The core of an ST/APC plug carries everything else on it; 100,000 a year, indoors. From its front face, a 2.499 mm ferrule with a 1.2 funnel behind reaches 4.7 deep. The port takes a 5.2 body and a key 1.0 wide, 3.35 from the axis at its top, from 0.9 to 2.4. A spring, 4.1 inside and 5.2 outside, sits between 5.0 and the nut's flange at 13.0. That flange, 1.0 thick with a 3.55 hole, must slide 3.0 forward and stop. A clip 0.4 thick with a 2.9 bore retains it from 14.0. A boot's lip, 3.7 in bore, lies just ahead of a crimp sleeve with a 3.4 bore, which clamps yarn from 16.0 to 20.0 and ends at 24.5. A 0.9 mm buffered fibre is fed in from behind. The cable pulls 100 N straight, or 33 N sideways at the sleeve's end.

Key, steps and grooves come out of one zinc die casting, plated with copper and nickel. The ferrule's seat is reamed after plating to 2.485, a 0.014 press fit, in the same chucking as the 1.2 passage, so both share one axis. The passage meets the ferrule's funnel without a step, and a rear cone from 1.8 to 1.2 guides the fibre in.

The 5.2 head carries the spring. Inside it a 3.9 shank centres the coils and ends at 10.0, where its step stops the nut's flange after 3.0. From there the shaft is 3.4.

The clip's groove is the weakest section: 3.0 across, round a 1.2 bore. The side pull acts 10.5 away, so 33 x 10.5 / 2.58 mm³ gives about 130 MPa, against a yield near 220. The tail has three grooves, 0.15 deep, to hold the yarn, and a chamfer on which the sleeve seats.

CAD program (CadQuery, mm):

```python
"""ST barrel."""

import math

import cadquery as cq

EDGE = 0.2
GAP = 0.1
ST_FERRULE_L = 12.7
FUNNEL_D = 1.2
SEAT_D = 2.485  # reamed press fit for a ferrule
TAIL_D, TAIL_L, TAIL_GROOVES, TAIL_PITCH, TAIL_DEPTH = 3.4, 4.0, 3, 1.0, 0.15
LIP_L = 1.2
BARREL_AT, HEAD_D, HEAD_L = 8.0, 5.2, 5.0
ST_KEY_W, ST_KEY_Z, ST_KEY_L, ST_KEY_TOP = 1.0, 0.9, 1.5, 3.35
SHANK_D, NUT_TRAVEL, CLIP_SEAT_D, CLIP_SEAT_L = 3.9, 3.0, 3.0, 0.5
MOUTH_D, MOUTH_L = 1.8, 5.4  # a cone leads the fibre into the passage
NUT_AT = 10.0
NUT_L = 12.0
NUT_FLANGE_T = 1.0
CLIP_AT = NUT_AT + NUT_L
SHANK_END, CLIP_SEAT_Z = CLIP_AT - NUT_FLANGE_T - NUT_TRAVEL - BARREL_AT, CLIP_AT - BARREL_AT
ST_BOOT_AT, CLIP_ROOM = CLIP_AT + 3 * GAP, 0.5
ST_SLEEVE_AT = ST_BOOT_AT + CLIP_ROOM + LIP_L
BARREL_L = ST_SLEEVE_AT + TAIL_L - BARREL_AT


def half_section(*points):
    """The outline through (diameter, z) points that a round piece is revolved from."""
    return cq.Workplane("XZ").polyline([(d / 2, z) for d, z in points]).close()


def tail_outline(z):
    """The (diameter, z) points of a crimp tail that begins at z: grooves for the yarn, and a chamfer on which the sleeve seats."""
    root, groove = TAIL_D - 2 * TAIL_DEPTH, TAIL_PITCH / 2
    points = [(TAIL_D, z)]
    for at in (z + (i + 0.5) * TAIL_PITCH for i in range(TAIL_GROOVES)):
        points += [(TAIL_D, at), (root, at + TAIL_DEPTH), (root, at + groove), (TAIL_D, at + groove + TAIL_DEPTH)]
    return [*points, (TAIL_D, z + TAIL_L - EDGE), (TAIL_D - 2 * EDGE, z + TAIL_L)]


seat, groove_end = ST_FERRULE_L - BARREL_AT, CLIP_SEAT_Z + CLIP_SEAT_L
barrel = half_section(
    (0, 0), (HEAD_D - 2 * EDGE, 0), (HEAD_D, EDGE), (HEAD_D, HEAD_L), (SHANK_D, HEAD_L), (SHANK_D, SHANK_END), (TAIL_D, SHANK_END),
    (TAIL_D, CLIP_SEAT_Z), (CLIP_SEAT_D, CLIP_SEAT_Z), (CLIP_SEAT_D, groove_end), (TAIL_D, groove_end), *tail_outline(BARREL_L - TAIL_L),
    (MOUTH_D, BARREL_L), (FUNNEL_D, BARREL_L - MOUTH_L), (0, BARREL_L - MOUTH_L)
).revolve(360, (0, 0, 0), (0, 1, 0))

# key
key_side = math.sqrt(ST_KEY_TOP**2 - (ST_KEY_W / 2) ** 2)
key = (
    cq.Workplane("XY", origin=(0, 0, ST_KEY_Z))
    .moveTo(-ST_KEY_W / 2, 0)
    .lineTo(ST_KEY_W / 2, 0)
    .lineTo(ST_KEY_W / 2, key_side)
    .threePointArc((0, ST_KEY_TOP), (-ST_KEY_W / 2, key_side))
    .close()
    .extrude(ST_KEY_L)
)
barrel = barrel.union(key)

# the ferrule's seat, and a passage that runs into its funnel without a step
barrel = barrel.faces("<Z").workplane().cboreHole(FUNNEL_D, SEAT_D, seat)

result = barrel
```
